This part closes the top of a 25.4 cc two-stroke and guides its 33.9 mm piston in a 34 mm bore. Heights count from the base, X and Y from the bore's axis. The piston's crown travels from 22.5 to 50.5 mm, and its skirt ends 29 mm below the crown. The crankcase has M5 threads at X ±24, Y ±17.5, and delivers fresh charge on both X sides, within 7.5 mm of the axis in Y. Carburettor and muffler mount on faces 31 mm out on -Y and +Y, centred 16 and 27.5 mm up, each with M5 screws 13.5 mm either side of centre along X. An M10 × 1 plug of 9.5 mm reach sits on the axis. Expect 35 bar, 180 °C, and fan air along X in a duct 70 mm long. Build rate: 30,000 a year.

Heat and the ports set the shape. I die-cast it in A380, with dies opening along Y. Nine fins at 6 mm pitch lie along the air stream. They taper from 2.4 mm to about 1.35 mm, which is also their draft.

Aluminium would wear under the rings, so the bore is machined to 34.08 mm and plated with 0.04 mm of nickel and silicon carbide. Above the ports the wall is 4 mm: 3.5 MPa × 17 / 4 = 15 MPa. A cone at the base closes the rings as the cylinder goes on.

The ports are about 9 mm high and 14 mm wide. The exhaust's top edge is at 32 mm and the transfers' at 28, so burnt gas leaves before fresh charge enters. The intake ends at 20.5 mm, below the crown's lowest point. The transfer channels are open to the bore, so one core draws them from the base.

The bore ends at 51.2 mm, 0.7 above the piston. Clearance holes through the fins admit the base screws and their key.

The part in CadQuery (millimetres):

```python
"""Cylinder."""

from math import radians, tan
import cadquery as cq

STOCK = 0.5
DRAFT = 1.5
CLEAR = 5.5
BORE = 34
CYLINDER_SCREWS = [(24, 17.5), (24, -17.5), (-24, 17.5), (-24, -17.5)]
CYLINDER_FOOT, BORE_DEPTH, PLUG_SEAT, PLATING = 6, 51.2, 66.5, 0.04  # from the cylinder's base
INTAKE_Z, EXHAUST_Z, TRANSFER_TOP, PORT_FACE, PORT_SCREWS = 16, 27.5, 28, 31, [(0, 13.5), (0, -13.5)]
PORT, PORT_PAD, TRANSFERS = (9, 14, 3), (14, 37, 2), (45.6, 14.4, 3)  # length, width, corner radius
FINS, FIN_X, FIN_Y = [15 + 6 * k for k in range(9)], 32, 30


def outline(length, width, r=0, inset=0.0):
    """A rectangle with rounded corners, drawn in by inset."""
    sketch = cq.Sketch().rect(length - 2 * inset, width - 2 * inset)
    return sketch.vertices().fillet(r - inset) if r else sketch


def pad(size, z0, z1, draft, inset=0.0, on="XY"):
    """Draws an outline from z0 to z1; it narrows by the draft on its way."""
    end = outline(*size, inset=inset + abs(z1 - z0) * tan(radians(draft)))
    return (
        cq.Workplane(on)
        .workplane(offset=z0)
        .placeSketch(outline(*size, inset=inset), end.moved(cq.Location(cq.Vector(0, 0, z1 - z0))))
        .loft(ruled=True)
    )


def spin(profile):
    """Revolves corners (radius, z) about the upright."""
    return cq.Workplane("XZ").polyline(profile).close().revolve(360, (0, 0, 0), (0, 1, 0))


def port_plane(side, z):
    """Looks out of the intake (-1) or exhaust (1) port; its X runs up the bore."""
    return cq.Plane(origin=(0, 0, z), xDir=(0, 0, 1), normal=(0, side, 0))


# Barrel, foot, port pads and fins
body = (
    spin([(0, 0), (21, 0), (21, 53), (9.5, 61), (8.5, PLUG_SEAT + STOCK), (0, PLUG_SEAT + STOCK)])
    .edges(cq.selectors.NearestToPointSelector((0, 0, 53)))
    .fillet(3)
)
for side, port_z in ((-1, INTAKE_Z), (1, EXHAUST_Z)):
    body = body.union(pad((CYLINDER_FOOT + 1.9, 58, 1), 0, 24, 1, on=port_plane(side, (CYLINDER_FOOT - 0.1) / 2)))
    body = body.union(pad((FINS[3] - 1, 52), 0, 10.5, DRAFT, on=port_plane(side, (FINS[3] + 1) / 2)))
    body = body.union(pad(PORT_PAD, 0, PORT_FACE + STOCK, 1, -0.4, port_plane(side, port_z)))
    for z in FINS:
        body = body.union(pad((2.4, 2 * FIN_X), 0, FIN_Y, 1, on=port_plane(side, z)))

# Base, port faces and plug seat, machined flat
body = body.intersect(cq.Workplane("XY").box(100, 2 * PORT_FACE, PLUG_SEAT, centered=(True, True, False)))

# Bore with its entry cone for the rings, combustion chamber and the two open transfer channels
r = BORE / 2 - STOCK
body = body.cut(
    spin([(0, -2), (r + 2.5, -2), (r - 0.15, 5), (r - 1.2, BORE_DEPTH), (9, BORE_DEPTH + 6), (0, BORE_DEPTH + 6)])
)
body = body.cut(pad(TRANSFERS, -2, TRANSFER_TOP, DRAFT))
for side, z in ((-1, INTAKE_Z), (1, EXHAUST_Z)):
    body = body.cut(pad(PORT, PORT_FACE + STOCK, 5, 1, -0.2, port_plane(side, z)))

# honed; nickel with silicon carbide brings it to size
body = body.cut(cq.Workplane("XY").circle(BORE / 2 + PLATING).extrude(BORE_DEPTH))

# through the fins, for the screws and their key
body = body.cut(
    cq.Workplane("XY", origin=(0, 0, CYLINDER_FOOT))
    .pushPoints(CYLINDER_SCREWS)
    .circle(9.5 / 2)
    .extrude(PLUG_SEAT - CYLINDER_FOOT)
)
body = body.cut(cq.Workplane("XY").pushPoints(CYLINDER_SCREWS).circle(CLEAR / 2).extrude(7.5))

# M10 x 1 spark plug
body = body.cut(cq.Workplane("XY", origin=(0, 0, PLUG_SEAT)).circle(10 / 2).extrude(-12))

# Tapped holes beside the ports, M5 x 0.8
port_hole = spin(
    [(0, 0), (2.5, 0), (2.5, -10.8), (2.1, -10.8), (2.1, -12.4), (0, -12.4 - 2.1 * tan(radians(31)))]
).val()
for side, z in ((-1, INTAKE_Z), (1, EXHAUST_Z)):
    body = body.cut(
        cq.Workplane(port_plane(side, z))
        .workplane(offset=PORT_FACE)
        .pushPoints(PORT_SCREWS)
        .eachpoint(lambda loc: port_hole.moved(loc), True)
    )

result = body
```
